A clear guard, 4 mm thick, stands edge to edge with a steel frame bar, also 4 mm thick and in the same plane, and this part joins the two from the inside. Taking the line where the edges meet as datum, the bar has an M4 thread 10 mm to one side and the guard a 4.5 mm hole 10 mm to the other. The worst pull comes from two magnetic door catches of 5 N each, 220 mm from the joint, and one joint should bear it alone; the place is indoors, wiped with detergent, and 280 pieces are needed a year.

Both surfaces are flush, so a flat plate across the joint is enough: 44 x 40 mm with 4 mm corners, cut by laser from 8 mm acetal. Acetal doesn't scratch the guard and stands the detergent.

The bar's screw is countersunk into the clip, and the guard's screw enters from outside into an M4 thread through the clip. The guard can then be taken off while the clip stays on the bar.

The catches give 10 N x 220 mm = 2.2 N m. Over the 10 mm from joint to screw that pulls 220 N, about 2 MPa on 8 mm of plastic thread. At the joint line the plate bends with 2,200 / (44 x 8² / 6) = 4.7 MPa. Both are low for acetal, and 8 mm gives the plastic thread a length of two screw diameters.

CAD program (FreeCAD, mm):

```python
"""Guard clip."""

import FreeCAD as App
import Part
from FreeCAD import Vector

UP = Vector(0, 0, 1)
DOWN = Vector(0, 0, -1)
CLEAR = {3: 3.4, 4: 4.5, 5: 5.5, 6: 6.6}  # ISO 273 clearance holes
CLIP_W, CLIP_H, CLIP_T, CLIP_PITCH = 44, 40, 8, 20
SUNK_D = 2.24  # a countersunk head is 2.24 d across


def clearance(d, seat, grip):
    """Clearance hole for a countersunk screw that goes down from its seat."""
    hole = Part.makeCylinder(CLEAR[d] / 2, grip, seat, DOWN)
    head = Part.makeCone(SUNK_D * d / 2, d / 2, (SUNK_D - 1) * d / 2, seat, DOWN)
    return hole.fuse(head)


def tapped(d, mouth, through):
    """Tapped hole, drawn at the major diameter: through so much metal."""
    return Part.makeCylinder(d / 2, through, mouth, UP)


CLIP_FRAME_SCREW = Vector(0, -CLIP_PITCH / 2, CLIP_T)
CLIP_GUARD_SCREW = Vector(0, CLIP_PITCH / 2, 0)


def make_guard_clip():
    clip = Part.makeBox(CLIP_W, CLIP_H, CLIP_T, Vector(-CLIP_W / 2, -CLIP_H / 2, 0))
    corners = [e for e in clip.Edges if abs(e.BoundBox.ZLength - CLIP_T) < 0.01]
    clip = clip.makeFillet(4, corners)
    clip = clip.cut(clearance(4, CLIP_FRAME_SCREW, CLIP_T))
    clip = clip.cut(tapped(4, CLIP_GUARD_SCREW, through=CLIP_T))
    return clip.removeSplitter()


result = make_guard_clip()
Part.show(result)
```
